Please design the tie between the front and rear leg of a folding chair's side, close to the ground. It stops the legs from spreading or racking when someone leans back, with about 165 N fore and aft on each side. Users also put a foot on it to hold the chair down while folding.

Heights are from the sole of the feet. The legs are upright 25 mm round tubes, axes 445 mm apart. Their inner faces have holes for 5 mm shanks at 73 and 91 mm, running fore and aft. Above these, the end of a moving frame comes down to 102 mm close to the inner face of one leg. Keep at least 10 mm off the ground between the legs.

It lives in rain, sand and salt air, and must not hold water. Two per chair make 100,000 a year.

The rail has to meet two round legs squarely without brackets. I use 25 x 1.5 mm tube of 6061, bend it up at both ends while soft, and press each end shut into a cup 3 mm thick. The cup wraps about 140° of the leg, so the end can't rock on it. The same die pierces the holes; ageing to T6 and anodising follow.

Two 5.2 mm holes at each end, 18 mm apart, give the joint a lever against racking. The cup ends at 101 mm, just under the moving frame, and 10 mm beyond the upper hole's centre.

Between the legs the tube's axis is at 26 mm, which leaves 13.5 mm below it and puts it low enough for a foot. The tube stays round for the first 45° of its upward bend, on a 56 mm radius, and closes gradually from there. A 4 mm hole in the underside lets water out.

The model, in CadQuery:

```python
"""Lower rail."""

import cadquery as cq
from math import cos, degrees, pi, radians, sin

TUBE = 25
WALL = 1.5
DEPTH = 445  # between the two legs of a frame
BEND = 56  # centre-line radius
RAIL, RAIL_TOP = 26, 101
RAIL_RIVETS = (73, 91)
CUP_BOTTOM = 66
CUP_RADIUS = TUBE / 2 + WALL  # to where the walls meet
CUP_ARC = degrees(pi * (TUBE / 2 - WALL) / CUP_RADIUS)  # as the tube's girth gives it
CUP_SLIT = 0.1  # what is left of the bore where the cup begins
UPTURN = 7  # from the leg's axis to that of the end, before it is pressed
ROUND = 45  # the tube stays round for so much of its bend
CUP_FOLDS = (30, 50, 130, 150, 390)  # round the tube, where its two folds begin and end
DRAIN = 4  # hole in the underside
RIVET_HOLE = 5.2


def polar(radius, angle):
    """The point at this radius and angle in degrees."""
    return radius * cos(radians(angle)), radius * sin(radians(angle))


def rail_half(radius, thick, top):
    """The outside or the bore of half a lower rail: a round run into the bend, which then closes to the cup."""
    straight = DEPTH / 2 - UPTURN - BEND
    along, up = polar(1, ROUND)
    bend_end = (straight + BEND * up, RAIL + BEND * (1 - along))
    path = (
        cq.Workplane("YZ")
        .moveTo(0, RAIL)
        .lineTo(straight, RAIL)
        .tangentArcPoint(bend_end, relative=False)
        .wire()
    )

    last_round = cq.Plane(origin=(0, *bend_end), xDir=(1, 0, 0), normal=(0, along, up))
    arcs = list(zip(CUP_FOLDS, CUP_FOLDS[1:]))
    ring = cq.Workplane(last_round).moveTo(*polar(radius, CUP_FOLDS[-2]))
    for start, end in arcs[-1:] + arcs[:-1]:
        ring = ring.threePointArc(polar(radius, (start + end) / 2), polar(radius, end))
    ring = ring.close()

    inner, outer = CUP_RADIUS - thick / 2, CUP_RADIUS + thick / 2
    left, right = -90 - CUP_ARC / 2, -90 + CUP_ARC / 2
    cup = (
        cq.Workplane("XY", origin=(0, DEPTH / 2, CUP_BOTTOM))
        .moveTo(*polar(outer, left))
        .threePointArc(polar(outer, -90), polar(outer, right))
        .tangentArcPoint(polar(inner, right), relative=False)
        .threePointArc(polar(inner, -90), polar(inner, left))
        .tangentArcPoint(polar(outer, left), relative=False)
        .close()
    )

    closing = cq.Solid.makeLoft([ring.val(), cup.val()])
    half = ring.sweep(path).union(cq.Workplane(obj=closing))
    if top > CUP_BOTTOM:
        half = half.union(cup.extrude(top - CUP_BOTTOM))
    return half


rail = rail_half(TUBE / 2, 2 * WALL, RAIL_TOP)
rail = rail.cut(rail_half(TUBE / 2 - WALL, CUP_SLIT, CUP_BOTTOM))
rivet_holes = (
    cq.Workplane("XZ")
    .pushPoints([(0, z) for z in RAIL_RIVETS])
    .circle(RIVET_HOLE / 2)
    .extrude(-DEPTH)
)
rail = rail.cut(rivet_holes).mirror("XZ", union=True)
rail = rail.cut(cq.Workplane("XY").circle(DRAIN / 2).extrude(RAIL))

result = rail
```
